- One cheek of a hinge in a scissor lift. Two cheeks, 44 mm apart, hold a 20 mm pin; the arm's end turns between them.
- The same piece serves four hinges: two stand on the lift's lower deck, two hang from its upper frame.
- The pin's axis is 40 mm from the deck or frame plate.
- Lower hinges: the arm pushes rearward with up to 8.1 kN per hinge if the lift jams. A box tube, 51 mm high, crosses the deck with its face 38 mm behind the axis.
- Upper hinges: about 1.3 kN toward the frame plate. That plate ends 41 mm behind the axis.
- Both cheeks of a pair must line up for the pin after joining.
- 480 a year.

At 480 a year, one shape for all four hinges is worth having, so I draw it for the lower ones, where the force is.

It is 12.7 mm S355 plate, laser cut and welded along its foot. In a jam each cheek takes 4.05 kN; on a 20 mm pin that is 4,050 / (20 x 12.7) = 16 MPa of bearing pressure.

The back is straight and 38 mm from the axis, so it butts against the box tube. The tube is higher than the pin, so the push goes straight into it instead of bending the cheek 40 mm above the deck. The foot runs 44 mm forward, and the front edge slopes up to the rounded top. There are 14 mm of steel over the hole.

Laser cutting can't line up two cheeks that are welded later. Each pair is therefore drilled and reamed together, after welding.

CAD program (CadQuery, mm):

```python
"""Lug. One cheek of a fixed pivot; its origin is on the pivot."""

import cadquery as cq

PLATE_13 = 12.7
PIN_D = 20
AXIS_H = 40  # lower pivots over the deck, upper pivots under their frame
LUG_BACK = 38

top = 24

result = (
    cq.Workplane("YZ")
    .workplane(offset=-PLATE_13 / 2)
    .polyline([(-44, -AXIS_H), (LUG_BACK, -AXIS_H), (LUG_BACK, top), (-20, top)])
    .close()
    .extrude(PLATE_13)
    .edges("|X").edges(">Z").edges(">Y")
    .fillet(12)
    .edges("|X").edges(">Z").edges("<Y")
    .fillet(20)
    .faces(">X")
    .workplane(origin=(0, 0, 0))
    .hole(PIN_D)
)
```
